Pupils will open this lid by hand, without tools, to change the two cells of a robot car. Yearly need: 20,000. Datum: middle of the box's underside, y along the box, z up.

The box is 42 wide at its rim, z 14, and 92 long. At the near end a wall with its inner face at y -44 stands full height, with a window 12.2 wide, z 17.7 to 20.6. The far wall, inner face y 44.6, ends at the rim and has a window 8.1 wide, z 8.3 to 10.7.

The cells are 18.4 across, at x ±9.9, z 11.5. A slide switch with its top at z 14 lies at x -13.3, y 38.2 to 44.6, and must be held down. A partition's near face is at y 33.8, up to the rim. Contact ears reach z 20.8.

The lid should close with about 3 N and open with about 5 N.

Hooking in at one end and clicking at the other needs no screw and no loose parts, so both latches are moulded into the lid. ABS has the spring for it.

The roof's inside is at z 21, 0.3 mm above the cells, and walls are 1.2 mm. A tongue 11.2 wide and 2.2 thick enters the near window. Its root is hollowed to pass over the cells as it is drawn out.

The catch is an arm 8 wide, 1 thick and about 11 long to its tip, free in a notch of the end wall. The lid comes down tilted about its tongue, which sets the tip further out, so passing the rim bends the arm 0.8 mm. That takes about 2.7 N and strains it 1.0%. Leaving the window bends it 0.6 mm, with about 1.9 N. At a friction of 0.3, the 30° entry slope makes that 2.7 x 1.06, roughly 3 N on, and the 52° exit slope 1.9 x 2.57, roughly 5 N off.

The tilt also decides where the arm's foot must be. A foot flush with the arm's outer face would reach the rim about 3.6° before the lid is shut, stand some 0.25 mm too far out and land on top of the far wall. The entry slope therefore runs on down to z 7.4, where the foot is 0.4 thick and its outer edge stands 0.6 mm further in, at y 44.0. It reaches the rim at 4.3° and, with the lid pushed toward its tongue, passes inside with about 0.17 mm to spare.

One rib holds the switch down, with 0.1 mm of play, and another runs between the cells. A lug against the partition stops the lid from sliding its tongue out of the window.

CAD program (CadQuery, mm):

```python
"""Battery lid. Its tongue hooks into the window at the near end; the far end is pressed down until the catch clicks."""

from math import radians, tan
import cadquery as cq

DRAFT = 0.6
WALL = 1.2
RUN = 0.2
BOX_W = 42
BOX_L = 92
BOX_H = 22.2
BOX_R = 2.7
BOX_SEAM = 14
BOX_END, BOX_EDGE = BOX_L / 2 - 1.4, 0.6
LATCH_END = BOX_L / 2 - 2  # the end wall with the latch window takes both springs' push unbraced, so it is thicker
LATCH_W = 11.2
LATCH_H = 2.2
LATCH_TOP = 20.4
CATCH_W, CATCH_T, CATCH_Z, CATCH_GAP, CATCH_BITE = 8, 1, 10.1, 0.2, 0.6  # the lid's spring catch at the far end
CATCH_LEAD = 0.6  # the arm's foot is set in this far, so that it passes the rim while the lid is tilted
CATCH_IN_ANGLE = 30
CATCH_OUT_ANGLE = 52
CELL_D, CELL_L, CELL_X, CELL_Z = 18.4, 69, 9.9, 11.5  # protected button-top 18650; the bay takes 67 to 70
PLATE_T = 0.4
DIMPLE_H = 0.8
SPRING_FITTED = 6
PLATE_STANDOFF = 0.9
LINK_Y = -BOX_END + PLATE_STANDOFF + PLATE_T
TERMINAL_Y = LINK_Y + DIMPLE_H + CELL_L + SPRING_FITTED
PARTITION_Y = TERMINAL_Y + PLATE_T + PLATE_STANDOFF
SWITCH_SIZE = (12.7, 6.4, 6.7)
SWITCH_X = WALL + 0.15 + (SWITCH_SIZE[0] - BOX_W) / 2


def block(x0, x1, y0, y1, z0, z1):
    center = ((x0 + x1) / 2, (y0 + y1) / 2, (z0 + z1) / 2)
    return cq.Workplane("XY", origin=center).box(abs(x1 - x0), abs(y1 - y0), abs(z1 - z0))


def rib(x0, x1, y0, y1, z0, z1):
    """A moulded rib or pocket with these sizes at z0, narrowing toward z1."""
    base = cq.Workplane("XY", origin=((x0 + x1) / 2, (y0 + y1) / 2, z0))
    return base.rect(abs(x1 - x0), abs(y1 - y0)).extrude(z1 - z0, taper=DRAFT)


def box_section(inset):
    """The box seen from its end, that far inside; it is widest at the seam."""
    half, slope = BOX_W / 2 - inset, tan(radians(DRAFT))
    side = [(half - (BOX_SEAM - inset) * slope, inset), (half, BOX_SEAM), (half - (BOX_H - inset - BOX_SEAM) * slope, BOX_H - inset)]
    points = side + [(-x, z) for x, z in side[::-1]]
    return cq.Sketch().polygon(points + points[:1]).vertices("<Y or >Y").fillet(BOX_R - inset)


def box_bar(inset):
    """The box section drawn out well past both ends."""
    return cq.Workplane("XZ", origin=(0, BOX_L, 0)).placeSketch(box_section(inset)).extrude(2 * BOX_L)


def lid_room():
    """The hollow of the lid, open toward the latch."""
    return box_bar(WALL).intersect(rib(-BOX_W, BOX_W, -BOX_L, BOX_END + 0.15, BOX_SEAM, BOX_H))


def catch_face(z):
    """The y of the outer face of the lid's spring arm; it leans by the draft."""
    return BOX_END - CATCH_GAP + (BOX_H - z) * tan(radians(DRAFT))


CATCH_TIP_Y = catch_face(CATCH_Z) + CATCH_GAP + CATCH_BITE
CATCH_FOOT = CATCH_Z - 0.3 - (CATCH_GAP + CATCH_BITE + CATCH_LEAD) / tan(radians(CATCH_IN_ANGLE))


def catch_notch():
    """The gap in the lid's end wall in which the spring arm stands free; a thumb there eases the catch."""
    return rib(-CATCH_W / 2 - 1.2, CATCH_W / 2 + 1.2, catch_face(BOX_H + 1), BOX_L / 2 + 2, BOX_H + 1, CATCH_Z)


roof = BOX_H - WALL
latch = (
    block(-LATCH_W / 2, LATCH_W / 2, 0.1 - BOX_L / 2, 0.1 + WALL - LATCH_END, LATCH_TOP - LATCH_H, LATCH_TOP)
    .edges("|X and <Y")
    .fillet(0.7)
    .union(block(-LATCH_W / 2, LATCH_W / 2, 0.1 - LATCH_END, 0.1 + WALL - LATCH_END, LATCH_TOP, roof))
)
# its root is relieved, so that it passes over the cells as the tongue is drawn out
cells = (
    cq.Workplane("XZ", origin=(0, 0.1 + 2 * WALL - LATCH_END, 0))
    .pushPoints([(s * CELL_X, CELL_Z) for s in (1, -1)])
    .circle(CELL_D / 2 + 2 * RUN)
    .extrude(2 * WALL)
)
latch = latch.cut(cells)

shoulder = CATCH_Z + (CATCH_GAP + CATCH_BITE) / tan(radians(CATCH_OUT_ANGLE))
profile = [(catch_face(roof) - CATCH_T, roof), (catch_face(CATCH_FOOT) - CATCH_T, CATCH_FOOT), (catch_face(CATCH_FOOT) - CATCH_LEAD, CATCH_FOOT),
           (CATCH_TIP_Y, CATCH_Z - 0.3), (CATCH_TIP_Y, CATCH_Z), (catch_face(shoulder), shoulder), (catch_face(roof), roof)]
catch = (
    cq.Workplane("YZ", origin=(-CATCH_W, 0, 0))
    .polyline(profile)
    .close()
    .extrude(2 * CATCH_W)
    .intersect(rib(-CATCH_W / 2, CATCH_W / 2, 0, BOX_L, roof, 0))
)

lid = (
    box_bar(0)
    .intersect(rib(-BOX_W, BOX_W, -LATCH_END - 0.05, BOX_L / 2, BOX_SEAM, BOX_H + 1))
    .faces(">Y")
    .edges("not <Z")
    .fillet(BOX_EDGE)
    .cut(lid_room())
    .cut(catch_notch())
    .union(latch)
    .union(catch)
    # a rib that holds the switch down, one between the cells, and a lug on the partition that keeps the tongue in its window
    .union(rib(SWITCH_X - 4, SWITCH_X + 4, BOX_END - 3.5, BOX_END - 2.4, roof, BOX_SEAM + 0.1))
    .union(rib(-0.6, 0.6, -30, 22, roof, roof - 3.5))
    .union(rib(-2, 2, PARTITION_Y - WALL, PARTITION_Y, roof, BOX_SEAM - 1.5))
)

result = lid
```
